The fixed internal gear of a two-stage planetary reducer is also the gearbox's housing, clamped between two 36 mm flanges whose faces are 13.5 mm apart. From the rear face, three 14-tooth planets run from 1.0 to 4.5 on an 8.0 mm orbit and three 17-tooth planets from 7.4 to 12.4 on a 7.25 mm orbit, all module 0.5, 20°, profile shift 0.2. The flanges centre on spigots of 24.92 mm, 0.6 high at the rear with a 0.3 mm washer on top and 0.8 high at the front, and four M2.5 screws pass through on a 15.1 mm radius, pulling 1,300 N each. Worst tooth load is about 70 N at each second-stage planet; grease stays inside, and 100,000 are made a year.

Both stages can share one set of teeth: 14 + 2 x 8.0 / 0.5 and 17 + 2 x 7.25 / 0.5 both give 46. Straight teeth right through suit pressed and sintered steel, which also makes the screw holes in the same stroke.

The teeth lie between 22.4 and 24.4 mm diameter, and their gaps are 0.03 mm wider than nominal for backlash. At 70 N over a 5 mm face the load is 70 / (5 x 0.5) = 28 MPa before the tooth's form factor, which is low for this steel.

A recess 25 mm wide and 1 mm deep at each end takes the spigots, with the washer trapped at the rear. Its edge is bevelled by 0.25 mm. Both ends are alike, so the ring cannot be fitted the wrong way round.

The 2.7 mm screw holes leave 1 mm to the bevel and 1.55 mm to the outside. The surface is blackened.

The part in CadQuery (millimetres):

```python
"""Ring gear."""

import math
import cadquery as cq

MODULE = 0.5
PRESSURE = 20
THINNING = 0.03
RING_TEETH = 46
PLANET_SHIFT = 0.2
RING_TIP_D = 22.4
BOX_D = 36
RING_L = 13.5
SPIGOT_D = 25
RECESS = 1
RECESS_EDGE = 0.25  # clears the R0.2 at the spigots' roots
TIE_R, TIE_ANGLE, TIES = 15.1, 45, 4
TIE_HOLE = 2.7


def polar(r, degrees):
    return r * math.cos(math.radians(degrees)), r * math.sin(math.radians(degrees))


TIE_PLACES = [polar(TIE_R, TIE_ANGLE + k * 360 / TIES) for k in range(TIES)]


def toothed(teeth, shift, inner, outer, thinning):
    """An involute outline between two radii, with a tooth on +x."""
    base, pitch = MODULE * teeth / 2 * math.cos(math.radians(PRESSURE)), 360 / teeth
    foot = max(base, inner)

    def half(r):  # the tooth's half angle at that radius
        a, b = math.radians(PRESSURE), math.acos(base / r)
        return math.degrees((math.pi / 2 + 2 * shift * math.tan(a) - thinning / MODULE) / teeth + math.tan(a) - a - math.tan(b) + b)

    mid = 0.6 * foot + 0.4 * outer
    outline = cq.Workplane("XY").moveTo(*polar(foot, -half(foot)))
    for middle in (k * pitch for k in range(teeth)):
        outline = (
            outline
            .threePointArc(polar(mid, middle - half(mid)), polar(outer, middle - half(outer)))
            .threePointArc(polar(outer, middle), polar(outer, middle + half(outer)))
            .threePointArc(polar(mid, middle + half(mid)), polar(foot, middle + half(foot)))
            .threePointArc(polar(inner, middle + pitch / 2), polar(foot, middle + pitch - half(foot)))
        )
    return outline.close()


def ring_teeth():
    return toothed(RING_TEETH, PLANET_SHIFT, RING_TIP_D / 2, MODULE * (RING_TEETH / 2 + PLANET_SHIFT + 1.2), -THINNING)


r, recess, c = BOX_D / 2, SPIGOT_D / 2, RECESS_EDGE
rear = [(0, RECESS), (recess, RECESS), (recess, c), (recess + c, 0), (r, 0)]
ring = (
    cq.Workplane("XZ")
    .polyline(rear + [(x, RING_L - z) for x, z in reversed(rear)])
    .close()
    .revolve(360, (0, 0, 0), (0, 1, 0))
    .cut(ring_teeth().extrude(RING_L))
    .cut(cq.Workplane("XY").pushPoints(TIE_PLACES).circle(TIE_HOLE / 2).extrude(RING_L))
)

result = ring
```
